- End block of a robot gripper, in which two jaws slide. z = 0 is the face on the gear case, which closes the block; x is the jaws' way.
- Gear case: 50 × 30 mm; four M3 screws at (±21, ±11), put in from the finger side; two 2 mm dowels at (−21.75, 5) and (21.75, −5).
- Jaws: two sliders side by side, each 10 mm wide and 29.5 mm long, filling z = 0 to 19. When open they reach x = ±19; each travels 8 mm inward.
- Each carries a tang, 13 mm wide, that leaves the block toward the fingers. When open it spans 9 to 18 mm from the centre.
- An M2.5 stop screw meets one slider from the side, at y = −3.5, z = 14.5.
- Load: 72 N a jaw, 46 mm beyond the track's middle. Grinding dust.
- 300 a year.

The grip acts far outside the track and tips each slider with 72 × 0.046 = 3.3 N m. The edges of the track take that at every part, so the block is 7075, hard anodised all over.

It is milled from solid, 23 mm high. The outside, windows and screw holes come first, then the track. This is one pocket of 38 × 20.1 mm, 19 mm deep, in which both sliders run side by side and guide each other. A floor of 4 mm keeps them in.

Two windows in that floor, 17.2 × 13.4 mm, let the tangs travel their 8 mm. A 2 mm bar stays between them.

The M3 heads sit deep in the corners, 1.5 mm from the gear case. The track's corners have a radius of 4.2 mm, which leaves almost 0.9 mm of wall to those counterbores; square corners would break into them. Three shallow flutes mark each broad side.

The model, in CadQuery:

```python
"""Jaw guide. The face on the gear case, z = 0 in the brief, lies at z = 94 here; the fingers' side is up."""

import math
import cadquery as cq

CLEAR = {1.6: 1.8, 2: 2.4, 2.5: 2.9, 3: 3.4, 4: 4.5, 5: 5.5, 6: 6.6, 10: 11}
COUNTERBORE = {1.6: 3.4, 2: 4.3, 3: 6, 4: 8, 5: 9, 6: 10.5}  # M2 to M4 as the counterbores of DIN 373 cut them
DRILL_POINT = 140
GRIP_W, GRIP_D, GRIP_STEPS = 50, 30, (8.5, 42.5, 73.5, 94, 117)  # the ends of adapter, three housings and guide
GRIP_TIES = (42, 22)
GRIP_DOWELS = [(-21.75, 5), (21.75, -5)]
TRACK, TRACK_FLOOR, HEAD_WINDOW = (38, 20.1, 4.2), 113, (14, 4.5, 1.6)  # the screws' heads show through the guide's corners
FLUTE_PITCH, FLUTE_LONG, FLUTE_W, FLUTE_DEEP = 12, 12.5, 1.8, 0.8
JAW_STROKE = 8
TANG_X = (9, 18)
TANG_W = 13
STOP_Y = -3.5


def point(d):
    return d / 2 / math.tan(math.radians(DRILL_POINT / 2))


def blind(d, depth):
    """A drill's shape, upwards from the origin."""
    return (
        cq.Workplane("XZ")
        .polyline([(0, 0), (d / 2, 0), (d / 2, depth), (0, depth + point(d))])
        .close()
        .revolve(360, (0, 0), (0, 1))
    )


TIE_SEAT = GRIP_STEPS[3] + 1.5
WINDOW_UP, WINDOW_DEEP = GRIP_STEPS[4] - TIE_SEAT - HEAD_WINDOW[1] / 2, (GRIP_D - GRIP_TIES[1]) / 2

top, end = GRIP_STEPS[3:5]
base = cq.Workplane("XY", origin=(0, 0, top))

guide = base.rect(GRIP_W, GRIP_D).extrude(end - top).edges("|Z").fillet(1)

track = base.rect(*TRACK[:2]).extrude(TRACK_FLOOR - top).edges("|Z").fillet(TRACK[2])
guide = guide.cut(track)

for side in (-1, 1):
    tang_slot = (
        base.center(side * (sum(TANG_X) - JAW_STROKE + 0.2) / 2, 0)
        .rect(TANG_X[1] - TANG_X[0] + JAW_STROKE + 0.2, TANG_W + 0.4)
        .extrude(end - top)
        .edges("|Z")
        .fillet(2.2)
    )
    guide = guide.cut(tang_slot)

# Holes for cap screws whose heads bear at TIE_SEAT
guide = (
    guide.copyWorkplane(cq.Workplane("XY", origin=(0, 0, end)))
    .rarray(*GRIP_TIES, 2, 2)
    .cboreHole(CLEAR[3], COUNTERBORE[3], end - TIE_SEAT)
)

# The dowels are pressed into each block's front face, and slide into the next block.
for x, y in GRIP_DOWELS:
    guide = guide.cut(blind(2.05, 5).translate((x, y, top)))

for side in (-1, 1):
    flutes = (
        cq.Workplane("XZ", origin=(0, side * GRIP_D / 2, end))
        .rarray(FLUTE_PITCH, 1, 3, 1)
        .slot2D(2 * FLUTE_LONG, FLUTE_W, 90)
        .extrude(side * FLUTE_DEEP)
    )
    guide = guide.cut(flutes)
    for x in (-GRIP_W / 2, GRIP_W / 2):
        window = (
            cq.Workplane("XZ", origin=(x, side * GRIP_D / 2, end - WINDOW_UP))
            .rect(*HEAD_WINDOW[:2])
            .extrude(side * WINDOW_DEEP)
            .edges("|Y")
            .fillet(HEAD_WINDOW[2])
        )
        guide = guide.cut(window)

# it meets the left slider only
stop_screw = cq.Workplane("YZ", origin=(-GRIP_W / 2, STOP_Y, end - 8.5)).circle(2.5 / 2).extrude(7)
guide = guide.cut(stop_screw)

result = guide
```
